A telescopic steering shaft needs its outer, female half. Take the end joined to a socket as zero.

- The socket has a 20.8 mm register, 3 mm long, and a 29 mm outside at its weld bevel.
- The sliding shaft has eight plastic-faced teeth, 5 mm wide, 25 mm over the tips and 21 mm at the roots, 50 mm long. Its shank is 19.4 mm.
- It travels 50 mm, starting against the register, and must never pull out.
- A rubber wiper grips the open end. Its inward bead, 0.5 mm high, lies 3.2 to 4.6 mm behind that end.
- A loose heat sleeve of 32 mm bore surrounds the tube and wiper.
- Torque is 100 N m, and 200 N m without fracture.
- Make 20,000 a year for greased running inside and road spray outside.

Register, travel and teeth add up: 3 + 50 + 50 = 103 mm of spline. A 2 mm lip brings the tube to 105 mm.

The tube is drawn S355, sawn, turned and broached. The broach needs an open bore, so it runs before the socket is joined. The lip is rolled to a 21.5 mm bore once the shaft is in. It clears the 19.4 mm shank and covers 1.75 mm of each groove's depth, which stops the teeth.

An outside diameter of 29 mm matches the socket and leaves 2 mm of wall behind the grooves. Counting only that ring, shear is about 47 MPa at 100 N m. The wiper's groove is 2 mm wide and 0.5 mm deep, leaving 1.5 mm of wall.

CAD program (FreeCAD, mm):

```python
"""Outer tube. The end joined to the socket lies at z = 70, the open end at z = 175."""

import math

import FreeCAD as App
import Part
from FreeCAD import Vector

SEAM_Z = 70
TUBE_D = 29
TUBE_L, TUBE_BORE, SLIDE_D, SLIDE_W, SLIDE_TEETH = 175, 21, 25, 5, 8  # drawn tube, broached to a straight-sided spline
LIP_T, LIP_BORE, LIP_ROUND = 2, 21.5, 1.8  # rolled in behind the shaft's teeth
LIP_Z = TUBE_L - LIP_T
RING_D, RING_W, RING_BACK = 28, 2, 5  # groove for the wiper's bead, from the tube's end


def spline():
    """The slide's section."""
    axis = Vector(0, 0, 1)
    pitch = 360 / SLIDE_TEETH
    w = SLIDE_W / 2
    root = math.sqrt((TUBE_BORE / 2) ** 2 - w**2)
    tip = math.sqrt((SLIDE_D / 2) ** 2 - w**2)
    land_mid = App.Rotation(axis, pitch / 2).multVec(Vector(TUBE_BORE / 2, 0, 0))
    land_end = App.Rotation(axis, pitch).multVec(Vector(root, -w, 0))
    tooth = [
        Part.LineSegment(Vector(root, -w, 0), Vector(tip, -w, 0)).toShape(),
        Part.Arc(Vector(tip, -w, 0), Vector(SLIDE_D / 2, 0, 0), Vector(tip, w, 0)).toShape(),
        Part.LineSegment(Vector(tip, w, 0), Vector(root, w, 0)).toShape(),
        Part.Arc(Vector(root, w, 0), land_mid, land_end).toShape(),
    ]
    edges = [e.rotated(Vector(0, 0, 0), axis, i * pitch) for i in range(SLIDE_TEETH) for e in tooth]
    return Part.Face(Part.Wire(edges))


tube = Part.makeCylinder(TUBE_D / 2, TUBE_L - SEAM_Z, Vector(0, 0, SEAM_Z))
tube = tube.makeFillet(LIP_ROUND, [e for e in tube.Edges if e.CenterOfMass.z > LIP_Z])

slide = spline().translated(Vector(0, 0, SEAM_Z)).extrude(Vector(0, 0, LIP_Z - SEAM_Z))
lip_bore = Part.makeCylinder(LIP_BORE / 2, LIP_T, Vector(0, 0, LIP_Z))
ring_base = Vector(0, 0, TUBE_L - RING_BACK)
ring = Part.makeCylinder(TUBE_D, RING_W, ring_base).cut(
    Part.makeCylinder(RING_D / 2, RING_W, ring_base)
)

result = tube.cut(slide).cut(lip_bore).cut(ring)
Part.show(result)
```
